One press on this button starts a window cleaning robot or stops its tracks, and two lamps behind it must show through. It works in a 13.5 mm hole in a 2 mm deck. Measured inward from the deck's outside face, the top of a small key switch lies at 6.0 mm and needs 3.4 N over 0.25 mm; its board, with the lamps, lies at 7.5 mm. The button must not fall out, rattle the key or jam when pressed off centre with a wet finger. Yearly need: 30,000.

Lamps behind the button make it a light guide as well, so it is moulded in clear polycarbonate, which also takes knocks.

- **Fit:** 13 mm across in the 13.5 mm hole, which leaves 0.25 mm all round for a press off centre.
- **Captive:** a 15 mm flange behind the deck can't pass the hole. The button goes in from inside, before the board.
- **Stem:** about 3 mm across, it ends 5.7 mm in. That leaves 0.3 mm before the key, so the key is never held half pressed; the full stroke is 0.55 mm.
- **Face:** 1.4 mm thick and sunk 0.6 mm below the deck, so the button isn't pressed when something flat lies on it.

The gate sits on the hidden flange, where its mark doesn't disturb the light.

CAD program (CadQuery, mm):

```python
"""Start button."""

import cadquery as cq

WALL = 2
DECK = 34  # outside of the cover
BUTTON_D = 13
BUTTON_PLAY = 0.3
BUTTON_BOARD_Z = 41.5


r, tip = BUTTON_D / 2, BUTTON_BOARD_Z - DECK - 1.5 - BUTTON_PLAY

# A half section (radius, z), to be revolved about Z.
button = (
    cq.Workplane("XZ")
    .polyline([
        (0, 0.6), (r - 0.5, 0.6), (r - 0.05, 1), (r, WALL), (r + 1, WALL),
        (r + 1, WALL + 1.1), (r - 1.3, WALL + 1.1), (r - 1.4, WALL),
        (1.6, WALL), (1.5, tip), (0, tip),
    ])
    .close()
    .revolve(360, (0, 0), (0, 1))
)

result = button
```
